- The body of an exhaust silencer for an 85 kW turbocharged petrol engine in a helicopter.
- Datum: the middle of the silencer, its axis lying across the aircraft.
- A 40 mm pipe from the turbocharger enters square to the axis at mid-length and carries the whole silencer.
- Both ends are closed by flat discs cut to suit. A 40 mm tail pipe leaves through one of them.
- Above, a heat shield lies 82 mm from the axis. Between come 10 mm of lagging and at least 10 mm of air. The frame's side webs are 460 mm apart.
- Under the lagging the wall may reach about 820 °C.
- Silencer, tail pipe and lagging together weigh about 2.5 kg, at up to 2.5 g, with engine vibration.
- Twenty are needed each year.

Heat picks the material. Stainless 304 starts to scale at about 870 °C, so it holds at 820, with little to spare. It also welds readily to the pipe and the end discs.

The shield, air and lagging leave a radius of 62 mm, and a 120 mm tube uses nearly all of it. Inside, the gas expands from a 37 mm pipe bore to 118 mm, about ten times the area, and that step does the silencing. A length of 300 mm gives 3.3 litres and stays 80 mm inside each web.

The wall is 1 mm. The load is only some 60 N, and a thicker wall would hang more weight on the inlet weld. The tube is sawn square, so the discs butt against it for welding. One 40.2 mm hole at mid-length lets the inlet pipe slip in before it is welded.

CAD program (FreeCAD, mm):

```python
"""Silencer shell. Its axis is z, which points to the aircraft's left; x points forward, to the inlet pipe, and y down."""

import FreeCAD as App
import Part
from FreeCAD import Vector

X = Vector(1, 0, 0)
Z = Vector(0, 0, 1)

SILENCER_D = 120
SILENCER_LONG = 300
SILENCER_WALL = 1
EXHAUST_D = 40

base = Vector(0, 0, -SILENCER_LONG / 2)
outside = Part.makeCylinder(SILENCER_D / 2, SILENCER_LONG, base, Z)
inside = Part.makeCylinder(SILENCER_D / 2 - SILENCER_WALL, SILENCER_LONG, base, Z)
hole = Part.makeCylinder((EXHAUST_D + 0.2) / 2, 20, Vector(SILENCER_D / 2 - 10, 0, 0), X)

result = outside.cut(inside).cut(hole)
Part.show(result)
```
